Each axis of a measuring machine has a short shaft that takes power from a large belt pulley at one end and gives it to a small one at the other.

Positions run along the shaft from the face on which its housing is mounted.

- Two sealed ball bearings, 12 × 32 × 10 mm, at 3 to 13 and 25 to 35 mm. Their inner rings measure 18.4 mm outside and turn with the shaft.
- Small pulley from −35 to −7 mm, large pulley from 40 to 68 mm. Both have a 12 mm bore and a keyway for a 4 × 4 × 22 mm key, and must slide on by hand.
- Belt pull of 600 N at −25 mm; torque up to 8 N m, in both directions.
- 120 a year, for a drive that must run true.

The worst bending is in the middle of the first bearing: 600 N × 33 mm = 19.8 N m. On 12 mm that makes 117 MPa, reversed at every turn, so I choose 42CrMo4 rather than plain steel.

The shaft is turned from both ends. A 16 mm collar fills the 12 mm between the bearings and sets their spacing. It is smaller than the inner rings' 18.4 mm, so it touches nothing else.

Two diameters do the fitting. The bearing seats are 12.01 mm for a light press, and are ground in line after turning. The ends are 11.98 mm, so the bearings slide over them freely and the pulleys go on by hand.

Each end has a closed keyseat 2.5 mm deep. At 8 N m the key pushes with 1333 N on 18 × 1.5 mm of hub, or 49 MPa. The shaft ends 2 mm beyond the large pulley.

The model, in CadQuery:

```python
"""Drive shaft."""

import cadquery as cq

SHAFT_D, SHAFT_Z, COLLAR_D, KEY_W, KEY_L, KEY_DEPTH = 12, (-35, 70), 16, 4, 22, 2.5  # keyseats to DIN 6885
KEY_Z, JOURNAL_D, SHAFT_END_D = (-18, 56), SHAFT_D + 0.01, SHAFT_D - 0.02  # m5 under the bearings, f7 under the pulleys
BEARING_W = 10
BEARING_Z = (3, 25)
BOSS_H = BEARING_Z[1] + BEARING_W
LEAD_IN = 0.5

r, seat, (low, high), (first, second) = SHAFT_END_D / 2, JOURNAL_D / 2, SHAFT_Z, BEARING_Z
shaft = (
    cq.Workplane("XZ")
    .polyline([
        (0, low), (r - LEAD_IN, low), (r, low + LEAD_IN), (r, first), (seat, first), (seat, first + BEARING_W), (COLLAR_D / 2, first + BEARING_W),
        (COLLAR_D / 2, second), (seat, second), (seat, BOSS_H), (r, BOSS_H), (r, high - LEAD_IN), (r - LEAD_IN, high), (0, high),
    ])
    .close()
    .revolve(360, (0, 0, 0), (0, 1, 0))
)
keyseats = (
    cq.Workplane("YZ")
    .workplane(offset=SHAFT_D / 2 - KEY_DEPTH)
    .pushPoints([(0, z) for z in KEY_Z])
    .slot2D(KEY_L, KEY_W, 90)
    .extrude(KEY_DEPTH)
)

result = shaft.cut(keyseats)
```
